Two of these shafts carry the toolbar of an air slide and keep it from turning; 3,000 are needed a year.
- Each runs in two PTFE-lined sleeves, bore 19.05 to 19.08 mm, 25.4 long, at the two ends of a 79.4 mm block. Least running play: 0.05 mm.
- Both sleeves must stay full at every point of the 25.4 mm stroke. Fully out, the toolbar's rear face is 31.4 mm ahead of the block.
- Toolbar recess: 19.1 mm round, 16.6 across two flats, 4.8 deep, its corners rounded to a 2.5 mm radius. A 5/16-18 screw enters the shaft by 15.9 mm at 14 N m, and nothing else may hold the shaft while it is tightened.
- Bending at the block's face: up to 11.5 N m per shaft.
- No more than 50 mm may stand out behind the block when retracted.
- Dust and coolant mist, no wipers.

The sleeves fix the diameter, so a sawn length of 3/4 inch bar is nearly the part already. It is faced, tapped and given its flats, then ground centreless to 18.96 mm and chromed to 19.00, for 0.05 mm of play in the tightest sleeve. Stainless 303 under chrome stands the mist and gives the lining a hard, smooth partner. At 11.5 N m the bending stress is only 17 MPa.

To fill both sleeves when fully out, the shaft needs 4.8 + 31.4 + 79.4 = 115.6 mm. It is 133.4 long, so 17.8 mm still stands out behind, and 43.2 when retracted.

Two flats, 16 mm across, stop it turning in the recess while the screw is tightened. They are 5.2 mm long for a recess of 4.8, so the shaft seats on its end face and not on the flats' shoulders. Chamfers of 0.8 mm lead it into the sleeves without cutting the lining.

CAD program (OpenSCAD, mm):

```openscad
// Guide shaft, as ground, before its chrome. z = 0 is the front end, which seats in the toolbar; z runs to the rear.

$fn = 96;
eps = 0.01;

UNC_5_16 = [7.94, 6.6];  // 5/16-18 UNC: major diameter, drill
DRILL_POINT = 140;
RUN_OUT = 3;  // drilled beyond a blind thread
SINK = 0.3;  // countersink beyond a thread's major diameter, a side
SHAFT_D = 19.05;
SHAFT_L = 133.4;
CHROME = 0.02;
RUN_PLAY = 0.05;  // of the plated shaft in its tightest sleeve
UNDER = RUN_PLAY + 2 * CHROME;  // the shaft is ground this much under size
SHAFT_CHAMFER = 0.8;
SHAFT_FLATS = 16;
PILOT_DEPTH = 4.8;  // the toolbar's recess
FLATS_L = PILOT_DEPTH + 0.4;  // the shaft seats on its end
END_TAP_DEPTH = 19;  // 5/16-18, for the toolbar's screw

// Length of a drill's point.
function point_length(d) = d / 2 / tan(DRILL_POINT / 2);

// A solid of revolution about z from [diameter, z] corners.
module turned(outline) {
    rotate_extrude()
        polygon([for (p = outline) [p[0] / 2, p[1]]]);
}

// A countersunk tapped hole, from z = 0 downward.
module tapped_hole(thread, depth) {
    d = thread[0];
    drill = thread[1];
    drilled = depth + RUN_OUT;
    turned([
        [0, eps],
        [d + 2 * SINK, eps],
        [d + 2 * SINK, 0],
        [d, -SINK],
        [d, -depth],
        [drill, -depth],
        [drill, -drilled],
        [0, -drilled - point_length(drill)]
    ]);
}

module shaft() {
    d = SHAFT_D - UNDER;
    difference() {
        turned([
            [0, 0],
            [d - 2 * SHAFT_CHAMFER, 0],
            [d, SHAFT_CHAMFER],
            [d, SHAFT_L - SHAFT_CHAMFER],
            [d - 2 * SHAFT_CHAMFER, SHAFT_L],
            [0, SHAFT_L]
        ]);
        for (side = [0, 1])
            mirror([side, 0, 0])
                translate([SHAFT_FLATS / 2, -SHAFT_D / 2, -eps])
                    cube([(SHAFT_D - SHAFT_FLATS) / 2, SHAFT_D, FLATS_L + eps]);
        mirror([0, 0, 1])
            tapped_hole(UNC_5_16, END_TAP_DEPTH);
    }
}

shaft();
```
